Once per shaft turn, a four-slot Geneva star must make a quarter turn, and stand locked for the rest. Design the driving member.

Datum is the face of the shaft bearing's inner ring, 26.6 mm across. The shaft is 17 mm with a 5 mm key, 18 long, centred at 13.5 mm. A nut clamps your part at 27 mm. The star's axis is parallel, 87.56 mm away. The star lies between 10 and 17.9 mm, is 62.1 mm in radius, and has slots for a 10 mm pin and hollow flanks of 46.15 mm radius. A hardened dowel, 10 × 16, is to be the pin. Seen from the nut, the key lies 185.1° anticlockwise from it.

If the star jams, the shaft can deliver 26 N m. It runs at 93 rpm with weekly grease. 300 a year.

For a quarter turn without shock, the pin must enter each slot along its length. That fixes its radius at 87.56 / √2 = 61.9 mm.

A disc of 46 mm radius fills the star's hollow flanks with 0.15 mm of play and locks it. A scoop of 63.6 mm radius in the disc lets the star's corners pass while it turns.

The pin is pressed into an 8 mm arm beyond the star and reaches back into the slot. A jam at mid-turn puts 26 / 0.0619 = 420 N on it, about 4.5 mm from the arm: 19 MPa of bending. Near the slot's mouth the force is several times higher, which the hardened pin still carries.

A 25 mm hub holds the disc off the bearing and touches only the inner ring. Hub, disc, arm and both holes are milled in C45 from one side, so pin and bore stay true to each other. The keyway is broached and the part blackened.

The part in FreeCAD (millimetres):

```python
"""Geneva driver."""

from math import acos, atan2, cos, degrees, hypot, radians, sin, sqrt

import FreeCAD as App
import Part
from FreeCAD import Vector


def polar(radius, angle, about=Vector(0, 0, 0)):
    return about + Vector(radius * cos(radians(angle)), radius * sin(radians(angle)), 0)


def heading(way):
    return degrees(atan2(way.y, way.x))


def corner_angle(a, b, opposite):
    return degrees(acos((a * a + b * b - opposite * opposite) / (2 * a * b)))


T19 = 19.05
PRESS = 0.02
LEAD_IN = 0.5
KEYS = {11: (4, 2.5, 1.8), 17: (5, 3, 2.3), 18: (6, 3.5, 2.8), 20: (6, 3.5, 2.8)}  # DIN 6885: width, depth in shaft, in hub
NEEDLE, NEEDLE_Y = Vector(-43, 440, 0), -138
MOTOR = Vector(39, 158, 0)
WORM_CENTRES = 40
MAIN = Vector(75, MOTOR.y - WORM_CENTRES, 0)
CRANK_R = 40
ROCKER_R = 50
LONG_ROD_L = 342
SHAFT_SPAN = (MAIN - NEEDLE).Length
ROCKER_REST = heading(MAIN - NEEDLE) + corner_angle(SHAFT_SPAN, ROCKER_R, LONG_ROD_L - CRANK_R)
ROCKER_PIN = polar(ROCKER_R, ROCKER_REST, NEEDLE)
CRANK_REST = heading(MAIN - ROCKER_PIN)
CAM = Vector(-124, MAIN.y, 0)
CAM_KEY = CRANK_REST + 180
MAIN_BLOCK_X = 118
MAIN_OUT = MAIN_BLOCK_X + T19
HOLDER_TIME = 184
CORD_OFFSET = 7
HOLDER = Vector(NEEDLE_Y - CORD_OFFSET, 245, 0)
GEAR_MODULE = 1.5
STAR_GEAR_TEETH = 28
HOLDER_GEAR_TEETH = 28
GEAR_W = 8
GEAR_X = MAIN_OUT + 1
STAR = HOLDER - Vector(0, GEAR_MODULE * (STAR_GEAR_TEETH + HOLDER_GEAR_TEETH) / 2, 0)
STAR_X = GEAR_X + GEAR_W + 1
GENEVA_CENTRES, GENEVA_LINE = (STAR - CAM).Length, heading(STAR - CAM)
GENEVA_CRANK, GENEVA_PIN_D, GENEVA_LOCK_R, GENEVA_L, GENEVA_ARM_T = GENEVA_CENTRES / sqrt(2), 10, 46, 27, 8
STAR_R = hypot(GENEVA_CRANK, GENEVA_PIN_D / 2)
GENEVA_REST = GENEVA_LINE - HOLDER_TIME
UP = Vector(0, 0, 1)


def belt_outline(*circles):
    """The outline that a belt takes round circles (centre, radius), given anticlockwise."""
    pairs = list(zip(circles, circles[1:] + circles[:1]))
    normals = [heading(b - a) - degrees(acos((ra - rb) / (b - a).Length)) for (a, ra), (b, rb) in pairs]
    edges = []
    for k, ((a, ra), (b, rb)) in enumerate(pairs):
        before, after = normals[k - 1], normals[k]
        middle = before + (after - before) % 360 / 2
        edges.append(Part.Arc(polar(ra, before, a), polar(ra, middle, a), polar(ra, after, a)).toShape())
        edges.append(Part.LineSegment(polar(ra, after, a), polar(rb, after, b)).toShape())
    return Part.Face(Part.Wire(edges))


def disc(d, z0, z1, x=0):
    return Part.makeCylinder(d / 2, z1 - z0, Vector(x, 0, z0))


def fitted_bore(shape, d, z0, z1):
    shape = shape.cut(disc(d, z0, z1))
    wide, narrow = d / 2 + LEAD_IN, d / 2 - LEAD_IN
    shape = shape.cut(Part.makeCone(wide, narrow, 2 * LEAD_IN, Vector(0, 0, z0)))
    return shape.cut(Part.makeCone(narrow, wide, 2 * LEAD_IN, Vector(0, 0, z1 - 2 * LEAD_IN)))


def hub_keyway(shape, d, z0, z1, angle=0):
    width, _, depth = KEYS[d]
    keyway = Part.makeBox(d / 2 + depth, width, z1 - z0, Vector(0, -width / 2, z0))
    return shape.cut(keyway.rotated(Vector(0, 0, 0), UP, angle))


lock, arm = STAR_X - MAIN_OUT, GENEVA_L - GENEVA_ARM_T
piece = disc(2 * GENEVA_LOCK_R, lock, arm)
piece = piece.cut(disc(2 * STAR_R + 3, lock, arm, GENEVA_CENTRES))
piece = piece.fuse(disc(25, 0, arm)).removeSplitter()

crank = belt_outline((Vector(0, 0, 0), GENEVA_LOCK_R), (Vector(GENEVA_CRANK, 0, 0), 10))
crank = crank.translated(Vector(0, 0, arm)).extrude(Vector(0, 0, GENEVA_ARM_T))
piece = piece.fuse(crank).removeSplitter()

piece = fitted_bore(piece, 17, 0, GENEVA_L)
piece = hub_keyway(piece, 17, 0, GENEVA_L, CAM_KEY - GENEVA_REST)
piece = piece.cut(disc(GENEVA_PIN_D - PRESS, arm, GENEVA_L, GENEVA_CRANK))

result = piece.removeSplitter()
Part.show(result)
```
